- Fixed shaft on which the lid of a thermal cycler turns through 92°.
- Datum: middle of the shaft, x along it, the same on both sides; mm.
- Friction blocks: bore 10, x 44 to 60, each gripping with 330 N.
- Lid bushes: bore 10.05, x 66.5 to 73.5.
- Stop plates: 3 thick, inner face at x 73.7. They must not turn on the shaft or shift along it.
- Sleeves: bore 10.6, from the plates to x 109.
- Supports: steel sides, x 109 to 111, with upright keyways 7.1 wide and open at the top. The shaft is lowered in with the lid on it, then secured from outside.
- Worst load: the open lid pushed against its stops, 40 N × 209 mm = 8.4 N m, shared by both ends.
- Spills and alcohol wipes reach it.
- 4,000 a year.

Bushes and friction blocks need a smooth round bar, while the ends must not turn. The shaft is turned from 303 stainless, which cuts freely and resists rust under spills, to 9.98 mm diameter and 221 mm length.

Two flats, 7 mm apart, are milled from x 73.7 to each end. They key the stop plates and drop into the supports' keyways. Where they begin, a 1.5 mm step is left on each side, and the plates seat against it.

An M4 thread in each end takes a screw and washer. The shaft ends 0.5 mm inside the support's outer face, so the washer presses on the support and draws support, sleeve and plate against the step.

Each end carries 4.2 N m at the stop. Counting only a 7 mm round core with its 4 mm hole, 60 mm³ of torsional section gives 4,200 / 60 = 70 MPa.

The part in FreeCAD (millimetres):

```python
"""Hinge shaft. Its axis is z here, which is the brief's x; y is up, and the origin is the shaft's middle."""

import FreeCAD as App
import Part
from FreeCAD import Vector

EAR_X = 111
SHAFT_D = 10
FLATS = 7
CAM_X = 73.7
HINGE_END = EAR_X - 0.5
SHAFT_THREAD = 11
SHAFT_FIT = 9.98
THREAD_PITCH = {3: 0.5, 4: 0.7, 5: 0.8}


def tapped(d, start, end):
    """A blind thread, with the drilled hole running on two pitches."""
    base = Vector(0, 0, start)
    direction = Vector(0, 0, 1 if end > start else -1)
    depth = abs(end - start)
    pitch = THREAD_PITCH[d]
    thread = Part.makeCylinder(d / 2, depth, base, direction)
    drill = Part.makeCylinder((d - pitch) / 2, depth + 2 * pitch, base, direction)
    return thread.fuse(drill).removeSplitter()


end = HINGE_END
thread = 4

shaft = Part.makeCylinder(SHAFT_FIT / 2, 2 * end, Vector(0, 0, -end))
flats = [
    Part.makeBox(10, 2 * SHAFT_D, 50, Vector(x, -SHAFT_D, z))
    for x in (-FLATS / 2 - 10, FLATS / 2)
    for z in (-CAM_X - 50, CAM_X)
]
shaft = shaft.cut(flats)
shaft = shaft.cut([tapped(thread, s * end, s * (end - SHAFT_THREAD)) for s in (-1, 1)])

result = shaft.removeSplitter()
Part.show(result)
```
